Design the rear inlet guard and both ends of a fan tray, 4,000 a year; no vent may exceed 5 mm, and a 500 N pull passes through to the tray's four slide rails. From the front's centre (x along, y across, z rearward, mm), the ends lie at x ±215, the rear at z 104, and 120 mm fans at x −149, −19, 111; 3.2 rivets hold the rails at y ±34, z 33 and 95.5, and 1 mm side walls outside y ±66.5, hemmed in to y ±64.5 past the ends and at the rear corners, take M3 screws at x ±206, z 30/76 and x 0/±144, z 97.5. The front plate's back, z 1.2, has M3 threads at (±232, ±56) and 10 either side of pins with 8 mm collars, 1 mm high, at (−230, 0), (230, 10), plus M4 captives at (±230, ±44); the fan carrier screws on at x −215, y −54/−6/54, z 8, a 54 × 14.5 plug exits at (196, −26), its board's posts stand inside the x 215 end at y/z −55/26, 27/26, 27/86, −47.5/85, −4.5/85, and earthing fingers touch at (±218, ±62.4, 12.5).

One blank joins the guard to both end plates, so the rails' load crosses no extra joint. It is galvanised steel, 1.2 mm, turret punched and folded with a 1 mm inside radius. A die would have to cut 2,142 vents; the turret needs only a cluster tool.

The vents are hexagons 3.8 mm across flats, 4.4 mm over corners, with 1.2 mm webs. They stop at x 174 and leave solid sheet round the plug, whose window has 1 mm of play all round.

Tabs 15 mm long and rear lips fold in under the side walls. Their drawn collars give the M3 screws 2.4 mm of metal before the chamfer for the head. A tongue at mid-depth on each edge locates the wall while it is screwed down.

The end flanges turn outwards behind the front plate, with countersinks so that screw heads don't hold the tray off the chassis. Folded corner tabs carry 0.5 mm pips for the earthing fingers.

CAD program (build123d, mm):

```python
"""Shell. The inlet guard, with an end plate folded forward at each end."""

from math import cos, radians
from build123d import *

WIDTH, DEPTH = 135, 104
LENGTH = 430  # over the end plates
END = LENGTH / 2
T, R = 1.2, 1  # sheet and inside bend radius
BEND = R + T
SIDES = (-1, 1)
WALL_T = 1
INNER = WIDTH / 2 - WALL_T  # what lies under a wall reaches this far
FLAT = INNER - BEND
EAR_R = 1.5
EAR_X = END + 15  # line of the captive screws and guide pins
KNOB_Y = 44
PIN_Y = {-1: 0, 1: 10}  # the far pin stands off centre and keys the tray
VENT_PITCH, VENT_ROWS = 5, 28  # honeycomb with webs of one thickness
FIELD_END = END - 4.5
FLANGE, FLANGE_HALF = 22, 61.5
SHELL_HALF = FLAT - 0.5  # clear of the side walls' corner hems
EARTH_TAB, EARTH_OUT, EARTH_Y = (4.5, 21), 5, 64.1
EARTH_SLOT, EARTH_SLOT_Y = (7.5, 17.5), 60.5
PIP_D, PIP_H, PIP_OUT = 1.6, 0.5, 3.2
SCREW_TABS = (23.5, 51.5), (64, 82)
TAB_LENGTH = 15
TONGUE_Z, TONGUE_W = 57.75, 7.5
REAR_LIP, REAR_LIP_END = 11.5, END - 25
KNOB_CLEAR, PIN_CLEAR = 7, 9.5
M3 = 3
SINK_D, SINK_HOLE = 6.3, 4.85  # mouth to ISO 15065
COLLAR_H = 1.2  # with the sheet, as high as an M3 nut
HEAD_PLAY = 0.25  # under a head, so that it clamps the outer sheet and never lands on the inner one
MOUTH = {t: SINK_D - 2 * (t - HEAD_PLAY) for t in (T, WALL_T)}  # of a hole under a countersunk sheet of that thickness
END_SCREW_Y, END_SCREW_Z = (-54, -6, 54), 8
TAB_SCREW_X, TAB_SCREW_Z = END - 9, (30, 76)
SIDE_SCREW_X = (-144, 0, 144)
REAR_SCREW_Z = 97.5  # clear of the bend
FLANGE_SCREW_X, FLANGE_SCREW_Y = END + 17, 56
PIN_SCREW = 10  # a screw on each side of a guide pin passes its load into the flange
RAIL_T = 1.5
RAIL_L = 77.5
RAIL_Y, RAIL_Z = 34, DEPTH - RAIL_L
RIVET_AT = (6.5, 69)
RIVET_HOLE = 3.4
FAN_PITCH = 130
FAN_X = [-END + 66 + i * FAN_PITCH for i in range(3)]
BOARD_T = 1.6
STANDOFF_D = 4.2
BOARD_Y = -14
BOARD_Z = 58
STANDOFF = 10
BOARD_HOLES = [(-32, -41), (-32, 41), (28, 41)]
PLUG_AT = (27, -12)
PLUG_W = 54
PLUG_H = 14.5
GUIDE_V = 21.5
WINDOW_PLAY = 1
PLUG_SCREWS = [(PLUG_AT[0], PLUG_AT[1] + s * GUIDE_V) for s in SIDES]
WINDOW_AT = (END - STANDOFF - BOARD_T - PLUG_H / 2, BOARD_Y + PLUG_AT[1])
WINDOW = (PLUG_H + 2 * WINDOW_PLAY, PLUG_W + 2 * WINDOW_PLAY)


def seat(origin, out, x_dir=None):
    """A place on a face, with its z pointing out of that face."""
    return Location(Plane(origin, x_dir=x_dir, z_dir=out))


REAR = (0, 0, 1)
KNOBS = [(e * EAR_X, s * KNOB_Y) for e in SIDES for s in SIDES]
PINS = [(e * EAR_X, PIN_Y[e]) for e in SIDES]
RAILS = [seat((e * END, s * RAIL_Y, RAIL_Z), (e, 0, 0), (0, e, 0)) for e in SIDES for s in SIDES]
RIVETS = [rail * Pos(0, y, RAIL_T) for rail in RAILS for y in RIVET_AT]
END_SCREWS = [seat((-END, y, END_SCREW_Z), (-1, 0, 0)) for y in END_SCREW_Y]
FLANGE_HOLES = [(e * FLANGE_SCREW_X, s * FLANGE_SCREW_Y) for e in SIDES for s in SIDES] + [(x, y + s * PIN_SCREW) for x, y in PINS for s in SIDES]
FLANGE_SCREWS = [seat((x, y, 2 * T), REAR) for x, y in FLANGE_HOLES]
TAB_HOLES = [(e * TAB_SCREW_X, z) for e in SIDES for z in TAB_SCREW_Z]
REAR_HOLES = [(x, REAR_SCREW_Z) for x in SIDE_SCREW_X]
CONTROLLER = seat((END - STANDOFF, BOARD_Y, BOARD_Z), (-1, 0, 0), REAR)
BOARD_POSTS = [CONTROLLER * Pos(u, v, -STANDOFF) for u, v in BOARD_HOLES + PLUG_SCREWS]
UP, DOWN = (Align.CENTER, Align.CENTER, Align.MIN), (Align.CENTER, Align.CENTER, Align.MAX)


def wall_seats(holes):
    return [seat((x, s * WIDTH / 2, z), (0, s, 0)) for s in SIDES for x, z in holes]


def honeycomb(x_to, lands=()):
    """Centres of the vent holes, in staggered rows, less those on a land."""
    count = int(END / VENT_PITCH) + 1
    grid = [((i + j % 2 / 2) * VENT_PITCH, (j - (VENT_ROWS - 1) / 2) * VENT_PITCH * cos(radians(30)))
            for j in range(VENT_ROWS) for i in range(-count, count)]
    return [(x, y) for x, y in grid if -FIELD_END <= x - VENT_PITCH / 2 and x + VENT_PITCH / 2 <= x_to
            and not any(abs(x - u) < l / 2 and abs(y - v) < w / 2 for (u, v), (l, w) in lands)]


INLET = honeycomb(FAN_X[-1] + FAN_PITCH / 2)


def perforate(part, z, holes):
    """Hexagonal holes through the main sheet of a piece, set into its two faces as inner wires."""
    with BuildPart() as cell:
        with BuildSketch(Plane.XY.offset(z)):
            RegularPolygon((VENT_PITCH - T) / 2, 6, major_radius=False, rotation=30)
        extrude(amount=T)
    low, *flats, high = cell.faces().sort_by(Axis.Z)
    places = [Pos(x, y) for x, y in holes]
    *rest, one, other = part.faces().sort_by(SortBy.AREA)
    skins = [Face(skin.outer_wire(), [*skin.inner_wires(), *[rim.outer_wire().moved(place) for place in places]])
             for skin, rim in zip(ShapeList([one, other]).sort_by(Axis.Z), (low, high))]
    return Part([Solid(Shell(rest + skins + [flat.moved(place) for place in places for flat in flats]))])


def section(*points, t=T, r=R):
    """The section of a bent sheet, from the corners of its middle line."""
    with BuildSketch() as sheet:
        with BuildLine():
            FilletPolyline(*points, radius=r + t / 2)
        trace(line_width=t)
    return sheet.sketch


def countersinks(seats, t=T):
    with Locations(*seats):
        CounterSinkHole(SINK_HOLE / 2, SINK_D / 2, t, 90)


def collars(seats, under):
    """Drawn and tapped collars in a sheet that lies so far under the screws' seats."""
    with Locations(*[place * Pos(0, 0, -under) for place in seats]):
        Cylinder((M3 + T) / 2, T + COLLAR_H, align=DOWN)
        Hole(M3 / 2, T + COLLAR_H)


def mouths(seats, under):
    """Chamfers for the heads, in collars that lie right under a countersunk sheet."""
    with Locations(*[place * Pos(0, 0, -under) for place in seats]):
        CounterSinkHole(M3 / 2, MOUTH[under] / 2, T, 90)


with BuildPart() as end_plate:
    x = END - T / 2
    # Mounting flange, plate and half of the guard
    with BuildSketch(Plane.XZ):
        add(section((END + FLANGE, 1.5 * T), (x, 1.5 * T), (x, SCREW_TABS[0][0])))
    extrude(amount=FLANGE_HALF, both=True)
    fillet(end_plate.edges().filter_by(Axis.Z).group_by(Axis.X)[-1], EAR_R)
    with BuildSketch(Plane.XZ):
        add(section((x, SCREW_TABS[0][0]), (x, DEPTH - T / 2), (0, DEPTH - T / 2)))
    extrude(amount=SHELL_HALF, both=True)
    # Tongues that locate the side walls, and tabs for their screws
    with Locations((x, 0, TONGUE_Z)):
        Box(T, WIDTH, TONGUE_W)
    y = INNER - T / 2
    for z0, z1 in SCREW_TABS:
        with BuildSketch(Plane.XY.offset(z0)):
            add(section((END - TAB_LENGTH, -y), (x, -y), (x, y), (END - TAB_LENGTH, y)))
        extrude(amount=z1 - z0)
    # Slotted earth tabs, each with a pip: rigid, bare lands for the spring fingers of the bay
    y = EARTH_Y - T / 2
    with BuildSketch(Plane.XY.offset(EARTH_TAB[0])):
        add(section((END + EARTH_OUT, -y), (x, -y), (x, y), (END + EARTH_OUT, y)))
    extrude(amount=EARTH_TAB[1] - EARTH_TAB[0])
    z = sum(EARTH_SLOT) / 2
    with Locations(*[(END + R, s * (EARTH_SLOT_Y + EARTH_Y) / 2, z) for s in SIDES]):
        Box(BEND, EARTH_Y - EARTH_SLOT_Y, EARTH_SLOT[1] - EARTH_SLOT[0], align=(Align.MAX, Align.CENTER, Align.CENTER), mode=Mode.SUBTRACT)
    with Locations(*[seat((END + PIP_OUT, s * EARTH_Y, z), (0, -s, 0)) for s in SIDES]):
        Cylinder(PIP_D / 2, T + PIP_H, align=UP)
        Hole(PIP_D / 2, PIP_H)
with BuildPart() as shell:
    add(end_plate.part)
    mirror(about=Plane.YZ)
    with BuildSketch(Plane.YZ):
        y, z = INNER - T / 2, DEPTH - T / 2
        add(section((-y, DEPTH - REAR_LIP), (-y, z), (y, z), (y, DEPTH - REAR_LIP)))
    extrude(amount=REAR_LIP_END, both=True)
    collars(wall_seats(TAB_HOLES + REAR_HOLES), WALL_T)
    mouths(wall_seats(TAB_HOLES + REAR_HOLES), WALL_T)
    countersinks(END_SCREWS + FLANGE_SCREWS)
    with Locations(*RIVETS):
        Hole(RIVET_HOLE / 2, RAIL_T + T)
    with Locations(*BOARD_POSTS):
        Hole(STANDOFF_D / 2, T)
    with BuildSketch(Plane.XY.offset(T)):
        with Locations(*KNOBS):
            Circle(KNOB_CLEAR / 2)
        with Locations(*PINS):
            Circle(PIN_CLEAR / 2)
    extrude(amount=T, mode=Mode.SUBTRACT)
    with Locations((*WINDOW_AT, DEPTH)):
        Box(*WINDOW, T, align=DOWN, mode=Mode.SUBTRACT)

result = perforate(shell.part, DEPTH - T, INLET)
```
